A guide robot carries its head on a leaning mast. This part joins the mast to the robot's deck frame. Five are needed a year, for indoor use.

Datum: the centre of the four frame posts, on the frame's top surface; x points forward.

- The posts have M6 threads on a 70 × 70 mm square, under a 3 mm plate on which the part rests.
- The mast is a 40 × 40 × 2 mm aluminium tube, leaning back 19°. Its axis meets the part's top about 106 mm ahead of the datum. The joint is permanent.
- Cables run up inside the mast through a push-in bush for a 26 mm hole.
- Worst load: 300 N downward on the handhold, 223 mm behind the datum. A level pull of 60 N, 0.62 m above the part, also occurs.

The mast stands well ahead of the posts, so this part is a cantilever in bending. At the mast's rear edge, 85 mm ahead of the datum, the moment is 300 N × 0.308 m = 92 Nm. A plate 96 mm wide and 10 mm thick sees 58 MPa there, which 6061 still bears beside a weld.

The outline is laser-cut. It keeps its full width past the posts and the mast's rear edge, then tapers to 58 mm at the front, where the moment has gone into the tube. Four 6.6 mm holes take the screws.

A milled pocket, 2 mm deep, locates the tube for welding. It is 43.4 mm long and 40.4 mm wide, because a leaning tube cut level is longer than it is wide. The pocket sets position and heading without a large jig. The 26 mm cable hole lies inside it.

CAD program (FreeCAD, mm):

```python
"""Mast foot. X is 0 at the robot's drive axle, 120 behind the centre of the four posts; Z is 0 on the part's underside.
DECK_Z, UPPER_Z, UPPER_TOP and MAST_Z are heights above the floor, and so are the heights given to seam_x."""

import math
import FreeCAD as App
import Part
from FreeCAD import Vector

SIDES = (1, -1)  # left, right
CLEAR = {3: 3.4, 4: 4.5, 5: 5.5, 6: 6.6}
DECK_Z = 340
LEAN = 19
NECK_X = 224
UPPER_Z = 320
UPPER_T = 3
FOOT_AT = 120
FOOT_HOLES = 70
MAST_W, MAST_WALL, FOOT_T, FOOT_X, FOOT_W, MAST_WAY, MAST_SINK, MAST_PLAY = 40, 2, 10, (72, 215, 258), 96, 26, 2, 0.4
UPPER_TOP = UPPER_Z + UPPER_T
SIN, COS = math.sin(math.radians(LEAN)), math.cos(math.radians(LEAN))
MAST_Z = UPPER_TOP + FOOT_T


def grid(dx, dy, about=(0, 0)):
    return [(about[0] + i * dx / 2, about[1] + j * dy / 2) for j in SIDES for i in SIDES]


def seam_x(z):
    return NECK_X - (z - DECK_Z) * SIN / COS


POSTS = grid(FOOT_HOLES, FOOT_HOLES, (FOOT_AT, 0))


def openings(points, d):
    return [Part.makeCylinder(d / 2, FOOT_T + 2, Vector(x, y, -1)) for x, y in points]


def round_corners(shape, radius):
    """Fillets the upright edges of a plate or block."""
    return shape.makeFillet(radius, [e for e in shape.Edges if e.BoundBox.ZLength > 1])


MAST_POCKET = (round((MAST_W + MAST_SINK * SIN) / COS + MAST_PLAY, 1), MAST_W + MAST_PLAY, MAST_WALL + 0.2)


def mast_pocket(z, middle):
    """Locates the mast's end for welding: from z in the plate, where the mast's axis passes the height middle."""
    length, width, radius = MAST_POCKET
    pocket = Part.makeBox(length, width, MAST_SINK, Vector(seam_x(middle) - length / 2, -width / 2, z))
    return round_corners(pocket, radius)


rear, shoulder, front = FOOT_X
half = [(rear, FOOT_W / 2), (shoulder, FOOT_W / 2), (front, MAST_W / 2 + 9)]
plan = [Vector(x, -y, 0) for x, y in half] + [Vector(x, y, 0) for x, y in half[::-1]]
part = Part.Face(Part.makePolygon(plan + plan[:1])).extrude(Vector(0, 0, FOOT_T))
part = round_corners(part, 6)
part = part.cut(openings([(seam_x(MAST_Z), 0)], MAST_WAY) + openings(POSTS, CLEAR[6]))
part = part.cut(mast_pocket(FOOT_T - MAST_SINK, MAST_Z - MAST_SINK / 2))

result = part.removeSplitter()
Part.show(result)
```
